A gear is shrunk on the end of a vertical shaft. This part keeps it from creeping upward, with one M8 screw into the shaft.

- The gear has a round well in its top, 32 mm across, with a 0.5 mm radius at the foot of its wall.
- In the well's floor is the 22 mm bore, chamfered by 0.5, with a 6 mm keyway that reaches 13.8 mm from the axis.
- The shaft ends 0.5 mm below that floor.
- A vehicle chassis passes 10 mm above the floor; screw and part together must stay under it.
- The screw is tightened to about 15 kN. Spur teeth add no thrust.
- Greasy and dusty. 200 a year.

Only 10 mm are free above the floor, and an M8 cap head alone takes 8. A countersunk screw in a thick washer keeps everything low. At 6 mm the washer holds the whole 90° countersink, 4.5 mm deep and 18 mm across, with 1.5 mm of straight hole left under it. The head ends flush, 4 mm below the chassis.

The washer is 31 mm across and drops into the well with 0.5 mm to spare all round. A 1 mm chamfer underneath keeps it off the radius at the wall's foot, so that it sits flat.

It bears on the ring between the bore's chamfer and its own, about 230 mm² with the keyway taken off. At 15 kN that makes 65 MPa, well within plain C45. A washer this simple is turned, countersunk and parted off from bar in one go.

CAD program (FreeCAD, mm):

```python
"""Pinion washer."""

import FreeCAD as App
import Part
from FreeCAD import Vector
from math import hypot

CLEARANCE = {3: 3.4, 4: 4.5, 5: 5.5, 6: 6.6, 8: 9, 10: 11}
SINK_D = {6: 13.5, 8: 18}  # ISO 10642
LEAD_IN = 0.5
PINION_WELL_R = 16
PINION_WASHER_T = 6
PINION_WASHER = [(CLEARANCE[8] / 2, 0), (PINION_WELL_R - 0.5, 0, 1), (PINION_WELL_R - 0.5, PINION_WASHER_T, LEAD_IN),
                 (CLEARANCE[8] / 2, PINION_WASHER_T, (SINK_D[8] - CLEARANCE[8]) / 2)]


def chamfered(points):
    """The corners of a section, with each chamfer as two."""
    corners = []
    for k, (r, z, *size) in enumerate(points):
        if not size:
            corners.append((r, z))
            continue
        for other in (points[k - 1], points[(k + 1) % len(points)]):
            share = size[0] / hypot(other[0] - r, other[1] - z)
            corners.append((r + (other[0] - r) * share, z + (other[1] - z) * share))
    return corners


def section(points):
    corners = [Vector(r, 0, z) for r, z in chamfered(points)]
    return Part.Face(Part.makePolygon(corners + corners[:1]))


piece = section(PINION_WASHER).revolve(Vector(0, 0, 0), Vector(0, 0, 1), 360)

result = piece
Part.show(result)
```
